- Carries the spindle drive of a shaft-turning headstock, behind the spindle housing. 12 a year.
- Datum: the gearbox axis, with y up. The spindle axis lies 210 mm above it, and this distance sets the gear mesh.
- Gearbox: 160 mm pilot, 20 mm long; four M12 threads on a 185 mm circle, at 45°. It sits on the rear face.
- Four posts meet the front face at x = ±128, y = +60 and -120. Each has a 25.9 mm spigot, 5 mm long, and an M16 screw through its middle.
- Gearbox and motor weigh 86 kg and reach about 600 mm back.
- Peak load: 30 kN at the pinion's teeth, 1.8 kN m of torque.
- Indoors, under a cover, with some grease.

The plate has to hold one distance, gearbox to spindle, under 30 kN. So both sides are located by bores and not by screws: a 160.08 mm bore for the gearbox's pilot, and four 26 mm seats, 6 mm deep, for the posts' spigots.

It is 25 mm S235 plate, plasma cut and ground flat. The gearbox's seat is milled, and a jig places the holes. A casting would need a pattern for a shape that plate gives directly.

The outline is 310 x 270 mm with 20 mm corners. It is shifted 22 mm down from the gearbox axis, because the posts are not centred on it. About 14 mm of steel remains outside the post seats.

The M12 holes are 13.5 mm and the M16 holes 17.5 mm, both plain clearance, since the bores do the locating. Lead-ins at the seats help the heavy unit find its place.

The model, in CadQuery:

```python
"""Drive plate."""

import cadquery as cq

CLEARANCE = {3: 3.4, 4: 4.5, 5: 5.5, 6: 6.6, 8: 9, 10: 11, 12: 13.5, 16: 17.5, 20: 22}
PILOT_PLAY = 0.08  # round the large pilots of the drive units
LEAD_IN = 0.6

POST_SPIGOT_D = 26
POST_SPIGOT_L = 5
POSTS = [(x, y) for x in (-128, 128) for y in (-330, -150)]
GEAR_M = 5
GEAR_Z = 60
PINION_Z = 24
DRIVE_T = 25
DRIVE_SEAT_Y = -GEAR_M * (GEAR_Z + PINION_Z) / 2
SPINDLE_GEARBOX = dict(pilot=(160, 20), circle=185, screw=12)

POST_SEATS = [(x, y - DRIVE_SEAT_Y) for x, y in POSTS]

plate = (
    cq.Workplane("XY")
    .center(0, -22)
    .rect(310, 270)
    .extrude(DRIVE_T)
    .edges("|Z")
    .fillet(20)
)

plate = (
    plate.faces(">Z")
    .workplane(origin=(0, 0, 0))
    .hole(SPINDLE_GEARBOX["pilot"][0] + PILOT_PLAY)
    .polarArray(SPINDLE_GEARBOX["circle"] / 2, 45, 360, 4)
    .hole(CLEARANCE[SPINDLE_GEARBOX["screw"]])
    .pushPoints(POST_SEATS)
    .cboreHole(CLEARANCE[16], POST_SPIGOT_D, POST_SPIGOT_L + 1)
)

# A lead-in at the mouth of the pilot bore and of each post seat
plate = (
    plate.faces("<Z")
    .edges("%CIRCLE")
    .edges(cq.selectors.RadiusNthSelector(-1))
    .chamfer(LEAD_IN)
)
plate = (
    plate.faces(">Z")
    .edges("%CIRCLE")
    .filter(lambda e: abs(e.radius() - POST_SPIGOT_D / 2) < 0.01)
    .chamfer(LEAD_IN)
)

result = plate
```
